Floor of a lifting column's moving tube; it carries a screw drive. Datum: tube axis, mm.
- Tube above: 146 square, corners bevelled 14, M5 threads at (±62.4, ±62.4). A band 36 wide is sunk 2.5 into the middle of each face, with 45° sides. The fixed tube outside follows this outline and clears it by 2.5 at the faces and bands, 1.5 at the corners, 1 at the bands' sides.
- Drive at (34, 24): a bearing's outer ring, diameter 28.6 to 35, stands on the plate; a 20 washer turns inside it. Housing threads M4 at (20, -4.5), (49, -3), (18.5, 40.5).
- A 25 push tube passes at (34, -24).
- Tie bars with M5 threads: (±24, ±52).
- M4 studs of stops below: (56, ±36), (36, ±62).
- An 18 socket at (-20, -36); its M2 screws lie ±12.5 in x, its plug's M3 screws at +12, ±7.
- Peak load: 3,200 N down at the bearing, held by the bars.
- Cables lie coiled below the middle.
- Indoors; 400 a year.

The bearing pushes at x = 34 while the nearest bars pull at x = 24, so the plate bends. At 5 mm thick I estimate 279 MPa at peak load, still to be tested. That rules out S235 and leaves S355 some margin.

A laser cuts the outline and the three large holes without tooling. The outline follows the tube, 0.4 mm larger all round, and stays clear of the fixed tube.

The hole under the drive is 25 mm: it clears the 20 mm washer and still supports the whole bearing ring. The push tube's hole is 28 mm, for 1.5 mm of room all round. The socket's is 18.2 mm.

The screws for the drive and the bars are countersunk from below. Their heads stay clear of the coiled cables, and their cones centre the housing and bars. The four tube screws have plain 5.5 mm holes. Stops, socket and plug screw into threads tapped right through the plate. Zinc plating is enough indoors.

CAD program (CadQuery, mm):

```python
"""Carrier plate. Its underside lies at z = 0, and the tube's axis is at x = y = 0."""

import math
import cadquery as cq

CARRIER_PLATE = 5
BAND_HALF, BAND_DEPTH = 18, 2.5  # the sunk band along each face
BUFFER_AT = (56, 36)
POST_AT = (36, 62)
HALF, BEVEL, PORT = 73, 14, 62.4
SCREW_X, SCREW_Y = 34, 24
TAIL_HOLE = 25
LID_SCREWS = [(-14, -28.5), (15, -27), (-15.5, 16.5)]
PUSH_D = 25
BAR_X = 24
BAR_Y = 52
JUNCTION_AT = (-20, -36)
JUNCTION_D = 18
JUNCTION_EAR = 12.5
LEAD_PLUG_SCREW = (12, 7)
CLEARANCE = {4: 4.5, 5: 5.5}
SINK = 2.24  # countersunk head, in diameters


def fourfold(x, y):
    return [(x, y), (-y, x), (-x, -y), (y, -x)]


def tube_outline(grow=0):
    """The outside, grown by so much."""
    half, band = HALF + grow, BAND_HALF - grow * math.tan(math.pi / 8)
    edge = 2 * HALF - BEVEL + grow * math.sqrt(2) - half
    side = [(half, -edge), (half, -band), (half - BAND_DEPTH, BAND_DEPTH - band), (half - BAND_DEPTH, band - BAND_DEPTH), (half, band), (half, edge)]
    return [fourfold(x, y)[k] for k in range(4) for x, y in side]


def both_sides(x, y):
    return [(x, side * y) for side in (-1, 1)]


lid_screws = [(SCREW_X + x, SCREW_Y + y) for x, y in LID_SCREWS]
junction_x, junction_y = JUNCTION_AT
junction_screws = [(junction_x + side * JUNCTION_EAR, junction_y) for side in (-1, 1)]
lead_plug_screws = [(junction_x + x, junction_y + y) for x, y in both_sides(*LEAD_PLUG_SCREW)]

plate = cq.Workplane("XY").polyline(tube_outline(0.4)).close().extrude(CARRIER_PLATE)

# openings for the drive, the push tube and the junction, then the plain and tapped screw holes
plate = (
    plate.faces(">Z").workplane(origin=(0, 0, 0))
    .pushPoints([(SCREW_X, SCREW_Y)]).hole(TAIL_HOLE)
    .pushPoints([(SCREW_X, -SCREW_Y)]).hole(PUSH_D + 3)
    .pushPoints([JUNCTION_AT]).hole(JUNCTION_D + 0.2)
    .pushPoints(fourfold(PORT, PORT)).hole(CLEARANCE[5])
    .pushPoints(both_sides(*BUFFER_AT) + both_sides(*POST_AT)).hole(4)
    .pushPoints(junction_screws).hole(2)
    .pushPoints(lead_plug_screws).hole(3)
)

# screws countersunk in the underside, where the workplane's y points the other way
plate = (
    plate.faces("<Z").workplane(origin=(0, 0, 0))
    .pushPoints([(x, -y) for x, y in lid_screws]).cskHole(CLEARANCE[4], SINK * 4, 90)
    .rarray(2 * BAR_X, 2 * BAR_Y, 2, 2).cskHole(CLEARANCE[5], SINK * 5, 90)
)

result = plate
```
